- The last stretch of ledge inside a vibrating bowl. Cups standing on their base must pass; cups standing on their rim must fall back into the bowl.
- Cup: 16 mm in diameter, 14 mm high, closed base, 12 mm bore.
- Datum: the bowl's axis; angles run from the outlet.
- The bowl's wall has an inside radius of 193 mm, and cups travel along it from 40 degrees to 0.
- At 40 degrees they come off a ledge 22 mm wide, 0.4 mm higher. At 0 they step down 0.4 mm into the outlet chute.
- A wiper above has already pushed off lying and stacked cups.
- The bowl twists at 50 Hz, and the ledge is welded to its wall.
- One bowl a machine, 12 machines a year.

A cup against the wall has its axis at radius 185, and what lies under that point decides whether it stays. I make the ledge 10.5 wide, so its edge is at 182.5, and cut four scallops of 5 mm radius into it, back to radius 188. They are 3.8 degrees apart, 12.1 mm, which leaves narrow teeth between them.

A closed base is always carried by a tooth. A cup on its rim is not: when a tooth lies inside its 12 mm mouth, the rim rests only beyond about 188, outside its axis, and the cup tips inward.

From 40 to 28 degrees the ledge narrows from 22 mm to 10.5, so cups that stand away from the wall drop off before the scallops. The part is flat, and the scallops cost nothing extra on the laser. 2 mm of 304 welds to the bowl, and it is coated with it.

The part in CadQuery (millimetres):

```python
"""Selector."""

import math
import cadquery as cq


def polar(radius, angle):
    return radius * math.cos(math.radians(angle)), radius * math.sin(math.radians(angle))


BOWL_D = 390
BOWL_T = 2
WALL_R = BOWL_D / 2 - BOWL_T
SPIRAL_W = 22
SELECTOR_SWEEP = 40
LEDGE = 10.5
SCALLOP_R = 5
SCALLOP_PITCH = 3.8

last, narrow = SELECTOR_SWEEP - 0.2, SELECTOR_SWEEP - 12

result = (
    cq.Workplane("XY")
    .moveTo(*polar(WALL_R - LEDGE, 0))
    .lineTo(*polar(WALL_R, 0))
    .threePointArc(polar(WALL_R, last / 2), polar(WALL_R, last))
    .lineTo(*polar(WALL_R - SPIRAL_W, last))
    .lineTo(*polar(WALL_R - LEDGE, narrow))
    .threePointArc(polar(WALL_R - LEDGE, narrow / 2), polar(WALL_R - LEDGE, 0))
    .close()
    .extrude(BOWL_T)
    .pushPoints([polar(WALL_R - 2 * SCALLOP_R, 5 + k * SCALLOP_PITCH) for k in range(4)])
    .circle(SCALLOP_R)
    .cutThruAll()
)
```
